This door covers the links of a 500 V fuse feeder and carries its switching lever and lock, indoors at IP41. From the front's lower left corner (x right, y back, z up) it may reach up to z 200 and back to the housing at y 30, and it hinges on 4 mm pins at x 9.5, y 7.5. The hinge post fills the left edge up to x 21.7 from y 17.5 back, and its knuckles, at z 6.5 to 15.5 and 182 to 191, come forward to the front. The door also carries a metering module with a lid, whose 106 × 32 mm face starts at x 298, z 148, and a hook that the switch traps in ON, on screws at x 336, z 89.5 and 107.5; the switch's flag shows at x 384 to 401, z 92.5 to 104.5. The lever's two 4.5 mm arms, at z 96 to 100.5 and 191.5 to 196, swing 90 degrees about x 108, y 55 on a bracket seated at y 13; a 511 × 37 mm window starts at x 41, z 30.5, and a lock with a 4 mm cross pin turns 90 degrees at x 570.5, z 100. When padlocked, the lever's 20 mm high steel bolt can press 950 N sideways in a pocket at x 46, z 146; 3,000 doors are made a year.

A 586 mm long door has to stay flat and carry many small seats, which suits an injection moulding in PC-ABS V0; it warps less than glass-filled nylon. The face is 3 mm thick and the box 29.5 mm deep.

The window takes 511 mm out of the face. Ribs 2.4 mm thick and 26 mm deep therefore run along the door 6 to 7 mm below and above the opening.

Two slots of 153 × 6.8 mm let the arms swing with at least 0.5 mm to spare. Six bosses bring the lever's bracket to y 13, in two columns 138 mm apart.

The padlock pocket has its own 2.5 mm wall behind the face. If that wall alone took the bolt's push in shear, it would see 950 / (20 × 2.5) = 19 MPa; this needs a test. Behind the lock, a quarter of a ring stops the cross pin at both ends of its turn.

CAD program (FreeCAD, mm):

```python
"""Door."""

import math

import FreeCAD as App
import Part
from FreeCAD import Vector

WIDTH = 590
HEIGHT = 250
WALL, RIM, RIB, DRAFT, PLAY = 3, 2.5, 4, 0.6, 0.3
ROOT = 1
SMALL_ROOT = 0.75
SHUT_OFF = 3  # lean of the faces beside which a mould's halves shut on each other
SMALL_BOSS = 8.5
SMALL_PILOT = 3.4
LEFT = 22
FRONT = 30
LOOM = 6.4
CORNER, STEP_X, STEP = 7.5, 555, 4
DOOR, DOOR_DEPTH, HINGE_RIM = (2, 588, 0, 199.5), 29.5, 17
HINGE, HINGE_PIN, KNUCKLES_Z = (DOOR[0] + CORNER, CORNER), 4, [(6.5, 15.5), (182, 191)]
HINGE_NOTCH = [(LEFT + 1, HINGE_RIM), (LEFT + 2, DOOR_DEPTH)]  # the step in the door's rim beside the post
GROOVES_Z, GROOVE_W, GROOVE_DEPTH = (3.5, 29.5, 68.5, 91, 106, 140, 194), 1.2, 0.8
WINDOW = (41, 552, 30.5, 67.5)
LEDGE = 1.2
LEDGE_Y = 12
GATE_RECESS = (12, 0.5)  # width and depth; room for the stub of the window's gate
ARM_SLOTS = [(31.5, 184.5, 95, 101.8), (31.5, 184.5, 189.7, 196.5)]
FLAG_WINDOW = (384, 401, 92.5, 104.5)
DOOR_BOSS_Y, DOOR_RIBS_Z, DOOR_FORKS_X, DOOR_LOOM = 13, (22, 75), (58, 195), (10, 82)
HOOK_SCREWS = [(336, 89.5), (336, 107.5)]
LOCK = (570.5, 100)
LOCK_D = 23
LOCK_STEM = 12
LOCK_SLEEVE_Y = 12
LOCK_PINS_Y = (14.5, 31.7)
LOCK_SEAT_Y = 10
PADLOCK_POCKET = (43, 48.4, 135.3, 156.7)
BEZEL = (293, 410, 142, 186)
FACE = (298, 404, 148, 180)
LID_PIVOT = (301.5, -3.2)
LID_CATCH_X = 399
BOARD_Y = (6, 7.6)
BOARD_PEGS = [(x, z) for x in (290, 404) for z in (129, 188)]
CASE_SCREWS = [(417, 158), (285, 110)]
PIVOT = (108, 55)
BRACKET_SCREWS = [(PIVOT[0] + dx, z) for dx in (-69, 69) for z in (117, 146, 175)]
SLOPE = math.tan(math.radians(DRAFT))


def rect(u0, u1, v0, v1, start, end, lean=0, grow=0):
    """A rectangle in X and Z, extruded along Y; with lean (draft) it narrows from start to end."""
    inset = math.tan(math.radians(lean)) * abs(end - start)
    low = (u0 - grow, u1 + grow, v0 - grow, v1 + grow)
    high = (low[0] + inset, low[1] - inset, low[2] + inset, low[3] - inset)
    if start > end:
        start, end, low, high = end, start, high, low
    return Part.makeWedge(low[0], start, low[2], high[2], high[0], low[1], end, low[3], high[3], high[1])


def disc(place, diameter, start, end, lean=0):
    """A disc extruded along Y; with lean (draft) it narrows from start to end."""
    base, way, length = Vector(place[0], start, place[1]), Vector(0, end - start, 0), abs(end - start)
    if not lean:
        return Part.makeCylinder(diameter / 2, length, base, way)
    inset = math.tan(math.radians(lean)) * length
    return Part.makeCone(diameter / 2, diameter / 2 - inset, length, base, way)


def outline(corners, start, end):
    """A polygon in X and Y, extruded along Z."""
    points = [Vector(x, y, start) for x, y in corners]
    return Part.Face(Part.makePolygon(points + points[:1])).extrude(Vector(0, 0, end - start))


def edges_at(shape, x, y):
    """The edges whose middle is at x and y."""
    return [e for e in shape.Edges if abs(e.CenterOfMass.x - x) < 0.01 and abs(e.CenterOfMass.y - y) < 0.01]


def fuse_rounded(body, features, radius, beside=None):
    """Adds features and fillets the inside corners in which they meet the body.
    beside is the x and y of further edges to fillet with them."""
    joined = body.fuse(features)
    corners = edges_at(joined, *beside) if beside else []
    for edge in joined.Edges:
        middle = Part.Vertex(edge.valueAt((edge.FirstParameter + edge.LastParameter) / 2))
        if any(f.distToShape(middle)[0] < 0.001 for f in features) and body.distToShape(middle)[0] < 0.001:
            corners.append(edge)
    return joined.makeFillet(radius, corners)


def front_body(box, depth, hollow=False):
    """The door's form: a round left corner and a set-back right end; or the room in it."""
    face, rim = WALL * hollow, RIM * hollow
    u0, u1, v0, v1 = box[0] + rim, box[1] - rim, box[2] + rim, box[3] - rim
    inset = SLOPE * (depth - face)
    # the knuckles' windows open through the room's left wall
    left = u0 + math.tan(math.radians(SHUT_OFF if hollow else DRAFT)) * (depth - face)
    body = Part.makeWedge(left, face, v0 + inset, v0, u0, u1 - inset, depth, v1 - inset, v1, u1)
    body = body.makeFillet(CORNER - face, edges_at(body, left, face))
    x = STEP_X - 2 * hollow
    step = [(x, face), (x + STEP / 2, face + STEP), (WIDTH, face + STEP), (WIDTH, face)]
    body = body.cut(outline(step, 0, HEIGHT))
    if hollow:
        body = body.makeFillet(ROOT, [e for e in body.Edges if e.CenterOfMass.y < depth - 0.01])
    return body


x0, x1, z0, z1 = DOOR
door = front_body(DOOR, DOOR_DEPTH).cut(front_body(DOOR, DOOR_DEPTH, True))
door = door.cut(outline([(0, HINGE_RIM), *HINGE_NOTCH, (0, DOOR_DEPTH)], z0, z1))

grooves = []
for z in GROOVES_Z:
    low, x, y, r = z - GROOVE_W / 2, x0 + 1, GROOVE_DEPTH, CORNER - GROOVE_DEPTH
    inset = r * (1 - math.cos(math.radians(45)))
    sides = Part.makePolygon([
        Vector(x + r, y, low), Vector(STEP_X + 2, y, low), Vector(STEP_X + 2, -1, low), Vector(0, -1, low),
        Vector(0, FRONT, low), Vector(x, FRONT, low), Vector(x, y + r, low),
    ])
    arc = Part.Arc(Vector(x, y + r, low), Vector(x + inset, y + inset, low), Vector(x + r, y, low)).toShape()
    grooves.append(Part.Face(Part.Wire(sides.Edges + [arc])).extrude(Vector(0, 0, GROOVE_W)))
door = door.cut(grooves)

lugs = []  # inner hinge lugs; a round corner keeps them inside the door's
for z in (KNUCKLES_Z[0][1] + 2.4, KNUCKLES_Z[1][0] - 2.4):
    x = HINGE[0] + 2
    lug = rect(x - 8, x + 8, z - RIB / 2, z + RIB / 2, 1.5, HINGE_RIM - 3, DRAFT)
    lugs.append(lug.makeFillet(5, edges_at(lug, x - 8, 1.5)))
door = door.fuse(lugs)
door = door.cut([rect(0, x0 + 2 * CORNER, *span, 0, HINGE_RIM, DRAFT, grow=0.4) for span in KNUCKLES_Z])
door = door.cut(Part.makeCylinder(HINGE_PIN / 2, z1 - z0, Vector(*HINGE, z0)))

# stiffeners
ribs = [rect(30, STEP_X - 5, z - 1.2, z + 1.2, WALL, DOOR_DEPTH - 0.5, DRAFT) for z in DOOR_RIBS_Z]
door = fuse_rounded(door, ribs, ROOT)
ribs = [rect(x - 1, x + 1, DOOR_RIBS_Z[1], z1 - 2, WALL, WALL + 8, DRAFT) for x in (440, 500)]
door = fuse_rounded(door, ribs, SMALL_ROOT)

# the window's ledge; its fillet stops short of the step
door = fuse_rounded(door, [rect(WINDOW[0], WINDOW[1] - WALL, *WINDOW[2:], WALL, LEDGE_Y, DRAFT, grow=LEDGE)], ROOT)
door = door.fuse(rect(*WINDOW, WALL, LEDGE_Y, DRAFT, grow=LEDGE)).removeSplitter()

openings = [rect(*opening, 0, WALL) for opening in (WINDOW, FLAG_WINDOW, *ARM_SLOTS)]
gate_x = sum(WINDOW[:2]) / 2
openings.append(rect(gate_x - GATE_RECESS[0] / 2, gate_x + GATE_RECESS[0] / 2,
                     WINDOW[2] - GATE_RECESS[1], WINDOW[2] + GATE_RECESS[1], 0, WALL))
openings.append(rect(*FACE, 0, WALL, grow=0.2))
for x in (LID_PIVOT[0], LID_CATCH_X):  # the lid's pips pass
    openings.append(rect(x - 1.75, x + 1.75, FACE[2] - 2, FACE[3] + 2, 0, WALL))
door = door.cut(openings)
door = door.cut(rect(*WINDOW, WALL, LEDGE_Y, -DRAFT, grow=-LEDGE))
# a flat seat for the upper brush
door = door.cut(rect(ARM_SLOTS[1][0] - WALL, ARM_SLOTS[1][1] + WALL, ARM_SLOTS[1][2], z1 - RIM,
                     DOOR_DEPTH, WALL, DRAFT))

bezel = rect(*BEZEL, 0, -1.5)
bezel = bezel.makeFillet(2, [e for e in bezel.Edges if abs(e.CenterOfMass.y + 0.75) < 0.01])
door = door.fuse(bezel.cut(rect(*BEZEL, 0, -1.5, grow=-2)))

door = door.fuse(rect(*PADLOCK_POCKET, WALL, 9, DRAFT, grow=RIM))
screws, depth = BRACKET_SCREWS + HOOK_SCREWS + CASE_SCREWS, 11.3
bosses = [disc(p, SMALL_BOSS + 2 * SLOPE * (DOOR_BOSS_Y - WALL), WALL, DOOR_BOSS_Y, DRAFT) for p in screws]
# one boss stands across the left side of the padlock's pocket, whose foot is rounded too
door = fuse_rounded(door, bosses, SMALL_ROOT, beside=(PADLOCK_POCKET[0] - RIM, WALL))
door = door.cut([disc(p, SMALL_PILOT + SLOPE * depth, DOOR_BOSS_Y, DOOR_BOSS_Y - depth, DRAFT) for p in screws])
door = door.cut(rect(*PADLOCK_POCKET, 0, 9 - RIM, DRAFT))  # behind the handle's hub in OFF
door = door.fuse([disc(p, WALL, WALL, BOARD_Y[0]) for p in BOARD_PEGS])

# harness forks; the second runs on as a beam beside the bracket
forks = [rect(x - RIM / 2, x + RIM / 2, DOOR_RIBS_Z[1], top, WALL, 22, DRAFT)
         for x, top in zip(DOOR_FORKS_X, (DOOR_LOOM[1] + 8, z1 - 2))]
door = fuse_rounded(door, forks, SMALL_ROOT)

# a notch that the harness is pressed into
x, (y, z), r = DOOR_FORKS_X[0] - RIB, DOOR_LOOM, LOOM / 2
sides = Part.makePolygon([Vector(x, y, z - r), Vector(x, FRONT, z - r), Vector(x, FRONT, z + r), Vector(x, y, z + r)])
arc = Part.Arc(Vector(x, y, z + r), Vector(x, y - r, z), Vector(x, y, z - r)).toShape()
mouth = Part.Face(Part.Wire(sides.Edges + [arc]))
door = door.cut(mouth.extrude(Vector(DOOR_FORKS_X[1] + RIB - x, 0, 0)))

# the lock's seat and stop
sleeve = disc(LOCK, LOCK_D + 4.5, STEP + WALL, LOCK_SLEEVE_Y, DRAFT)
stop_y = (STEP + WALL, LOCK_PINS_Y[0] + 2)
stop = disc(LOCK, LOCK_D + 2.5, *stop_y, DRAFT).cut(disc(LOCK, LOCK_STEM + 7.5, *stop_y, -DRAFT))
stop = stop.common(rect(LOCK[0] + 1.95, WIDTH, LOCK[1] + 1.95, HEIGHT, *stop_y, DRAFT))
door = door.fuse([sleeve, stop])
door = door.cut(disc(LOCK, LOCK_D + 1.2, STEP, LOCK_SEAT_Y, DRAFT))
door = door.cut(disc(LOCK, LOCK_STEM + PLAY, STEP, LOCK_SLEEVE_Y))
door = door.cut(disc((LOCK[0], LOCK[1] + 18), WALL, STEP, STEP + GROOVE_DEPTH))  # marks the open position

result = door.removeSplitter()
Part.show(result)
```
